In a small walking robot, this bar makes a rear leg follow the front leg on its side, pushing and pulling with up to 6.2 N. It turns at both ends on brass bushes, 4 mm in diameter and 2.5 mm long, set 60 mm apart and each clamped between a 6 mm washer below and a 5 mm screw head above. Taking the washers' upper faces as datum, the legs reach up to 0.5 mm below it within 6 mm of each pin, and a rocking arch comes down to 3 mm above it near mid-length. There the tips of the battery contacts reach up to 2.3 mm below it, and at full backward swing the end of the longest cell stands beside the bar, 2.7 mm from the line between the pins, and can slide 0.15 mm nearer. Use is indoors, and 40 are needed a year.

The bushes take the screws' clamp, so the link only has to turn freely between washer and head. Its eyes are 2.2 mm thick on 2.5 mm bushes, which leaves 0.3 mm of float, and are drilled to 4.25 mm. The 5 mm screw head overlaps that bore and keeps the link on, and the 8 mm eye leaves a 1.9 mm wall round it.

The arch limits the height above, so extra depth goes underneath. From 6 mm beyond each pin, clear of the legs, the 5 mm wide bar deepens by 1 mm to 3.2 mm. That passes 1.3 mm over the contacts' tips. Beside the longest cell it leaves only 2.7 − 5 / 2 = 0.2 mm, while the cell's slide and the play on the bushes can take 0.15 + 0.25 / 2 = 0.28 mm, so as drawn the bar can rub on the cell at full backward swing. LINK_W must come down to 4 mm, which leaves 2.7 − 4 / 2 − 0.28 = 0.4 mm. Even at 2.2 mm throughout, it would buckle only at about π² × 3000 × 4.4 / 60² = 36 N, or 29 N when 4 mm wide, against 6.2 N.

It is printed in PLA on its flat top, with the deeper web facing up, so it needs no support. The load then runs along the layers.

CAD program (CadQuery, mm):

```python
"""Link."""

import cadquery as cq

LINK_LENGTH = 60
LINK_PLAY, LINK_FLOAT = 0.25, 0.3
SMALL_LEAD_IN = 0.3
PIN_BUSH_D, PIN_BUSH_L = 4, 2.5  # brass spacers, clamped by the screws, are the journals
PIN_BORE = PIN_BUSH_D + LINK_PLAY
EDGE_BEVEL = 0.5  # along the link's top edges
LINK_W = 5
LINK_T = PIN_BUSH_L - LINK_FLOAT
EYE_D = 8
WEB_DEPTH, WEB_START, WEB_RAMP = 1, 6, 6  # the bar is deeper than its eyes, on the underside


def mouths(part, diameter, *heights):
    """The rims of the upright holes of one diameter, at the heights given."""
    return part.edges("%CIRCLE").filter(
        lambda e: abs(e.radius() - diameter / 2) < 0.001 and any(abs(e.Center().z - z) < 0.001 for z in heights)
    )


eyes = [(0, 0), (LINK_LENGTH, 0)]
link = (
    cq.Workplane("XY")
    .box(LINK_LENGTH, LINK_W, LINK_T, centered=(False, True, False))
    .union(cq.Workplane("XY").pushPoints(eyes).circle(EYE_D / 2).extrude(LINK_T))
)
link = link.edges("|Z").filter(lambda e: abs(abs(e.Center().y) - LINK_W / 2) < 0.001).fillet(3)
link = link.faces(">Z").edges().chamfer(EDGE_BEVEL)

web = (
    cq.Workplane("XZ")
    .polyline([
        (WEB_START, 0),
        (WEB_START + WEB_RAMP, -WEB_DEPTH),
        (LINK_LENGTH - WEB_START - WEB_RAMP, -WEB_DEPTH),
        (LINK_LENGTH - WEB_START, 0),
    ])
    .close()
    .extrude(LINK_W / 2, both=True)
)
link = link.union(web)

link = link.faces(">Z").workplane(origin=(0, 0, LINK_T)).pushPoints(eyes).hole(PIN_BORE)
link = mouths(link, PIN_BORE, 0).chamfer(SMALL_LEAD_IN)

result = link
```
